A ball launcher hangs off the end of a table, and this part reaches from its bracket plate round the edge and under the top. Measured from the upper edge of the table's end, the 5 mm steel plate lies on the top, runs on outward and has two slots, 7 mm wide and centred 25.5 mm either side of the middle, from 1 mm inside the edge to 10 mm outside. An M8 clamp screw must press up 23 mm inside the edge; its nut has a 10.5 mm shank and stands 5.5 mm high, and its pad is 5 mm high. Tops are 15 to 35 mm thick, and the table's frame begins 60 mm in. A hand on the machine and the machine's own weight put up to 550 N on the screw. The hall is dry, and 20,000 are made a year.

The screw's 550 N acts 25.5 mm from the middle of the upright web, so the part bends with 14 N m. A strip of S355, 5 mm thick and 70 mm wide, sees 14,000 / 292 = 48 MPa, which leaves ample margin and little spring.

One blank with one bend of 7.5 mm inside radius makes web and jaw. The jaw's top is 50 mm under the table's surface. Less nut and pad, 39.5 mm is left for the top. It reaches 39.5 mm under the table, well short of the frame.

The web widens upward from 70 to 106 mm, which gives a long weld under the plate. Two tabs, 6.6 mm wide, stand in the plate's slots and locate the jaw sideways for welding. In and out they leave it free, as the slots are 11 mm long and the tabs 5 mm thick, so a stop in the welding jig must set the web's inner face 1 mm outside the slots' inner ends, flush with the table's end. They end 0.5 mm below the plate's upper face. The nut is pressed into a 10.5 mm hole from above, so the clamping force seats it.

The model, in FreeCAD:

```python
"""Clamp jaw. Two tabs set its web sideways in the plate's slots, where it is welded; the jaw reaches under the table.

The origin is on the plate's upper face, 5 mm above the table's surface and 107 mm inside the table's end; +y points outward and +z up.
"""

import math

import FreeCAD as App
import Part
from FreeCAD import Vector

STEEL = 5
BEND_R = 7.5
TABLE_Y = 107
WEB_HALF = 53
JAW_HALF = 35
WEB_H = 42.5
WEB_STRAIGHT = 18
JAW_L = 32
TONGUE_HALF = 22
NOTCH = 7
CLAMP_Y = 84
CLAMP_HOLE = 10.5
TAB = (TONGUE_HALF + 0.2, TONGUE_HALF + NOTCH - 0.2)
WEB_SIDE = [(JAW_HALF, 0), (JAW_HALF, 8), (WEB_HALF, WEB_H - WEB_STRAIGHT + 8), (WEB_HALF, WEB_H), (TAB[1], WEB_H), (TAB[1], WEB_H + STEEL - 0.5), (TAB[0], WEB_H + STEEL - 0.5), (TAB[0], WEB_H)]  # up from the bend
JAW_Z = -(STEEL + WEB_H + BEND_R)


def sector(centre, radii, start, span):
    """A ring sector across x, its angles measured from +y towards +z."""
    def point(r, angle):
        a = math.radians(angle)
        return centre + Vector(0, r * math.cos(a), r * math.sin(a))

    inner, outer = [[point(r, start + span * t) for t in (0, 0.5, 1)] for r in radii]
    return Part.Face(Part.Wire([
        Part.Arc(*inner).toShape(),
        Part.makeLine(inner[2], outer[2]),
        Part.Arc(*outer[::-1]).toShape(),
        Part.makeLine(outer[0], inner[0]),
    ]))


jaw_y = TABLE_Y - BEND_R - JAW_L
jaw = Part.makeBox(2 * JAW_HALF, JAW_L, STEEL, Vector(-JAW_HALF, jaw_y, JAW_Z - STEEL))
corners = [e for e in jaw.Edges if abs(e.CenterOfMass.y - jaw_y) < 0.01 and abs(e.Length - STEEL) < 0.01]
jaw = jaw.makeFillet(3, corners)
jaw = jaw.cut(Part.makeCylinder(CLAMP_HOLE / 2, STEEL + 2, Vector(0, CLAMP_Y, JAW_Z - STEEL - 1)))

outline = WEB_SIDE + [(-x, h) for x, h in WEB_SIDE[::-1]]
points = [Vector(x, TABLE_Y, JAW_Z + BEND_R + h) for x, h in outline]
web = Part.Face(Part.makePolygon(points + points[:1])).extrude(Vector(0, STEEL, 0))

bend = sector(Vector(-JAW_HALF, TABLE_Y - BEND_R, JAW_Z + BEND_R), (BEND_R, BEND_R + STEEL), -90, 90)
bend = bend.extrude(Vector(2 * JAW_HALF, 0, 0))

result = jaw.multiFuse([bend, web]).removeSplitter()
Part.show(result)
```
